Each of a stand's five cameras needs a slide on the side of its arm, 500 slides a year. It shifts at least 25 mm either way, is locked by hand and can't run off.

The origin is the bracket's pivot, on the arm's centre line at its face. The face is 60 mm high, its edges rounded to 3 mm, with T-slots at y = ±15, 6.3 mm wide, for M6 nuts. Another arm may lie directly above or below.

The bracket is a 6 mm plate, 50 mm wide, that turns through 90° on an M8 clamping screw. It has a curved slot, 6.6 mm wide at 16.5 mm radius, for a pin that ends the swing; the pin belongs 45° below level, toward the object. A nut 5 mm thick travels behind the bracket, comes within 23 mm of the pivot and must pass whatever locks the slide.

Camera and bracket weigh 40 N and act 165 mm out from the arm's face.

Locking and turning happen on one small block, so the heights decide it. The lock is a flat lever, 12 mm high, in a 2 mm seat on a 10 mm base; its top is at 20 mm. A round boss lifts the bracket to 26 mm, where the travelling nut's back is at 21 mm, so the lever passes with 1 mm to spare.

The base is 90 × 56 mm, within the arm's face. The load's 6.6 N m tries to peel it off about the lower end of the face's flat, 42 mm below the lever's screw, and asks 157 N of it.

A 6 mm rib runs in the upper slot and keeps the slide straight. A groove in the back runs over a screw head in the lower slot, which ends the travel at ±30 mm.

The 44 mm boss stays 1 mm clear of the travelling nut, and has the M8 thread and a pressed 6 mm dowel. It is milled from 6061-T6 from two sides; at 500 a year a casting would still need most of that machining.

The model, in FreeCAD:

```python
"""Carriage. Slides on the arm, guided by its rib and locked by the trim lever; the stop screw's head runs in its groove. The bracket is clamped on its boss."""

import math
import FreeCAD as App
import Part
from FreeCAD import Vector

RAIL = 30
CLEAR = {2.5: 2.9, 3: 3.4, 4: 4.5, 5: 5.5, 6: 6.6, 8: 8.2, 12: 13.5, 14: 15.5, 16: 17.5}  # clearance holes
NUT_L = 14
DOWEL_D = 6
DOWEL_PRESS = 0.03
EDGE = 0.5  # chamfers and lead-ins
CARRIAGE, CARRIAGE_T, CARRIAGE_R, CARRIAGE_X = (90, 56), 10, 5, -15
CARRIAGE_BOSS, CARRIAGE_H, RIB, RIB_GAP = 44, 26, (70, 6, 1.5), NUT_L + 0.4  # the gap takes the web of the trim lever's nut along
TRIM_LEVER_AT = (-38, RAIL / 2)
TRIM_LEVER_SEAT = (13, 2)
TRIM, STOP_HEAD, GROOVE, STOP_AT = 30, 10, (10.4, 6.5), (CARRIAGE_X, -RAIL / 2)
DOWEL_SEAT = 15
DOWEL_R = 16.5
DOWN = Vector(0, 0, -1)


def polar(radius, angle):
    return radius * math.cos(math.radians(angle)), radius * math.sin(math.radians(angle))


def dowel_seat(d):
    """Radii of the reamed hole that a dowel is pressed into, and of its lead-in."""
    return (d - DOWEL_PRESS) / 2, d / 2 + EDGE


def rims(part, radius, z=None):
    """The circular edges of that radius, at that height if one is given."""
    return [e for e in part.Edges if isinstance(e.Curve, Part.Circle) and abs(e.Curve.Radius - radius) < 1e-3 and (z is None or abs(e.Curve.Center.z - z) < 1e-3)]


def slot(length, width, height, at):
    """A slot along x, of that overall length, centred at that point."""
    x, r = (length - width) / 2, width / 2
    outline = Part.Wire([
        Part.LineSegment(Vector(-x, -r, 0), Vector(x, -r, 0)).toShape(),
        Part.Arc(Vector(x, -r, 0), Vector(x + r, 0, 0), Vector(x, r, 0)).toShape(),
        Part.LineSegment(Vector(x, r, 0), Vector(-x, r, 0)).toShape(),
        Part.Arc(Vector(-x, r, 0), Vector(-x - r, 0, 0), Vector(-x, -r, 0)).toShape(),
    ])
    return Part.Face(outline).extrude(Vector(0, 0, height)).translated(at)


DOWEL_AT = polar(DOWEL_R, -45)

left = CARRIAGE_X - CARRIAGE[0] / 2
plate = Part.makeBox(*CARRIAGE, CARRIAGE_T, Vector(left, -CARRIAGE[1] / 2, 0))
plate = plate.makeFillet(CARRIAGE_R, [e for e in plate.Edges if e.BoundBox.ZLength > CARRIAGE_T / 2])
boss = Part.makeCylinder(CARRIAGE_BOSS / 2, CARRIAGE_H)

rib_y = RAIL / 2 - RIB[1] / 2
rib = Part.makeBox(*RIB, Vector(left, rib_y, -RIB[2]))
rib = rib.cut(Part.makeBox(RIB_GAP, *RIB[1:], Vector(TRIM_LEVER_AT[0] - RIB_GAP / 2, rib_y, -RIB[2])))

carriage = plate.fuse(boss).fuse(rib).removeSplitter()
carriage = carriage.cut(slot(2 * TRIM + STOP_HEAD, GROOVE[0], GROOVE[1], Vector(*STOP_AT, 0)))
carriage = carriage.cut(Part.makeCylinder(4, CARRIAGE_H))

lever = Vector(*TRIM_LEVER_AT, CARRIAGE_T)
carriage = carriage.cut(Part.makeCylinder(TRIM_LEVER_SEAT[0] / 2, TRIM_LEVER_SEAT[1], lever, DOWN))
carriage = carriage.cut(Part.makeCylinder(CLEAR[6] / 2, CARRIAGE_T, lever, DOWN))

dowel = Vector(*DOWEL_AT, CARRIAGE_H)
hole_r, lead_r = dowel_seat(DOWEL_D)
carriage = carriage.cut(Part.makeCone(lead_r, hole_r, lead_r - hole_r, dowel, DOWN))
carriage = carriage.cut(Part.makeCylinder(hole_r, DOWEL_SEAT, dowel, DOWN))

carriage = carriage.removeSplitter()
carriage = carriage.makeChamfer(EDGE, rims(carriage, CARRIAGE_BOSS / 2, CARRIAGE_H))

result = carriage
Part.show(result)
```
